- Role: the larger half of a front caster wheel on a robotic mower. It holds the bearings; a cover closes it for good.
- Datum: the wheel's middle plane on its axis; positive toward the side where the 8 mm axle rod enters.
- Axle height over the ground: 37.5 mm. The swivel stem stands 24 mm from the axle, and the wheel must stay within 66 mm of it.
- Two 608 bearings, 22 mm outside, fill –7 to +7 mm.
- On the rod, a 12 mm spacer ring lies from 7 to 8 mm, and a cross pin 12 mm long stands at 9.25 mm. Both keep still while the wheel turns.
- Cover: a hollow bowl that meets this half at the middle plane, with a recess 70.8 mm across and 2.2 mm deep in its rim. Inside, it is free as far as –7.4 mm, where a collar 21.4 mm across shuts the bearings in.
- Load: 22 N, 70 N in jolts; 80 rpm; wet grass and grit.
- Yearly need: 60,000.

The axle's height sets the diameter at 75 mm. For the width I take 36 mm over both halves, which sinks little into soft turf and sweeps 62 mm round the stem.

PP, as an impact copolymer, is tough in frost, takes up no water, and welds well to a cover of the same plastic. The half is a moulded bowl with 3.4 mm walls. A lip 1.7 mm thick and 2 mm high enters the cover's recess and makes a shear joint. At 70.8 mm across, the same as the recess, it would have nothing to melt. At this size the joint needs about 0.4 mm of overlap all round, so the lip is 71.6 mm outside, with its tip tapered to 70.4 mm to lead it in.

The bearing bore is 22.6 mm, with four narrow crush ribs that close it to 21.7 mm. They grip both bearings without a machined seat, and give way where the mould varies. A moulded PP bore of this size varies by 0.1 mm or more either way, so ribs only 0.08 mm under the bearing's diameter would leave the bearings loose in a wide one; these stand 0.3 mm under it. A shoulder from 7 to 9.5 mm stops the bearings. Its 18.6 mm hole leaves about 3 mm round the ends of the cross pin.

Six webs of 1.8 mm carry the load from tread to hub. Fourteen shallow grooves mark the half's tread.

The model, in CadQuery:

```python
"""Caster wheel."""

import math
import cadquery as cq

CASTER_R = 37.5
DRAFT = math.tan(math.radians(1))
SLIGHT = math.tan(math.radians(0.6))
PRESS = 0.3                 # the crush ribs close the bore to so much under the bearing
CASTER_W = 36


def plate(points, thickness):
    """A plate through corners (x, z), centred on the XZ plane."""
    return cq.Workplane("XZ", origin=(0, thickness / 2, 0)).polyline(points).close().extrude(thickness)


def drafted(w, h, z0, z1, x=0):
    """A rectangular bar, w by h at z0, widening toward z1."""
    grow = 2 * (z1 - z0) * DRAFT
    return (
        cq.Workplane("XY", origin=(x, 0, z0))
        .rect(w, h)
        .workplane(offset=z1 - z0)
        .rect(w + grow, h + grow)
        .loft(ruled=True)
    )


def lathe(profile):
    """A solid of revolution about z through corners (r, z)."""
    return cq.Workplane("XZ").polyline(profile).close().revolve(360, (0, 0, 0), (0, 1, 0))


def around(shape, count, start=0):
    solid = shape.val()
    return cq.Workplane("XY").pushPoints([(0, 0)]).newObject(
        [solid.rotate(cq.Vector(0, 0, 0), cq.Vector(0, 0, 1), start + 360 * k / count) for k in range(count)]
    )


CASTER_T = 3.4


def caster_half(depth, foot=0):
    """Half of the wheel from its middle plane up, depth under its surface."""
    r, h = CASTER_R - depth, CASTER_W / 2 - depth
    shoulder = (r - 3.5 + 0.2 * depth, h)
    tread = (r - 0.3, CASTER_W / 4.8)
    profile = (
        cq.Sketch()
        .polygon([(0, h), shoulder, tread, (r, foot), (0, foot), (0, h)])
        .vertices(cq.selectors.NearestToPointSelector((*shoulder, 0)))
        .fillet(5 - depth)
        .reset()
        .vertices(cq.selectors.NearestToPointSelector((*tread, 0)))
        .fillet(20 - depth)
        .reset()
    )
    return cq.Workplane("XZ").placeSketch(profile).revolve(360, (0, 0, 0), (0, 1, 0))


def caster_bowl():
    """The half's wall, with the grooves of its tread."""
    r, h = CASTER_R, CASTER_W / 2
    groove = plate([(r - 0.9, -1), (r - 1.3, h / 2.4), (r - 3, h), (r + 2, h), (r + 2, -1)], 4)
    groove = groove.intersect(drafted(2 * r + 6, 1.9, -1, h))
    return caster_half(0).cut(caster_half(CASTER_T, -1)).cut(around(groove, 14, 6))


BEARING_SEATS, SEAT_END, CASTER_SEAT, SEAT_LIP = (0, -7), 7, 22 - PRESS, 18.6       # two bearings side by side on crush ribs
WELD_LIP = (CASTER_R - CASTER_T + 1.7, 2)       # radius and height of the shear joint's lip; it overlaps the cover's recess by 0.4, which melts


def make_caster_wheel():
    h = CASTER_W / 2
    wheel = caster_bowl()

    # hub, ribs, and the lip that the cover is welded to
    mouth, (lip_r, lip_h), r = BEARING_SEATS[1], WELD_LIP, CASTER_SEAT / 2
    inner = CASTER_R - CASTER_T
    hub = lathe([(0, mouth), (27.6 / 2, mouth), (28.4 / 2, h - 1), (0, h - 1)])
    web = drafted(CASTER_R - 12, 1.8, 0, h, CASTER_R / 2 + 6).intersect(caster_half(CASTER_T / 2))
    lip = lathe([(inner, 0), (lip_r, 0), (lip_r, 0.6 - lip_h), (lip_r - 0.6, -lip_h), (inner + 0.1, -lip_h)])
    wheel = wheel.union(hub).union(around(web, 6)).union(lip)

    # bearing seat, its end lip, and the bore above
    step = SEAT_END + 2.5
    wheel = wheel.cut(lathe([
        (0, mouth),
        (22.6 / 2, mouth),
        (22.6 / 2 - SLIGHT * (SEAT_END - mouth), SEAT_END),
        (SEAT_LIP / 2, SEAT_END),
        (SEAT_LIP / 2 + SLIGHT * (step - SEAT_END), step),
        (22 / 2 - SLIGHT * (h - step), step),
        (22 / 2, h),
        (0, h),
    ]))

    # crush ribs
    rib = plate([(r + 0.5, mouth), (r + 1, mouth), (r + 1, SEAT_END), (r, SEAT_END), (r, mouth + 1.2)], 0.8)
    return wheel.union(around(rib, 4))


result = make_caster_wheel()
```
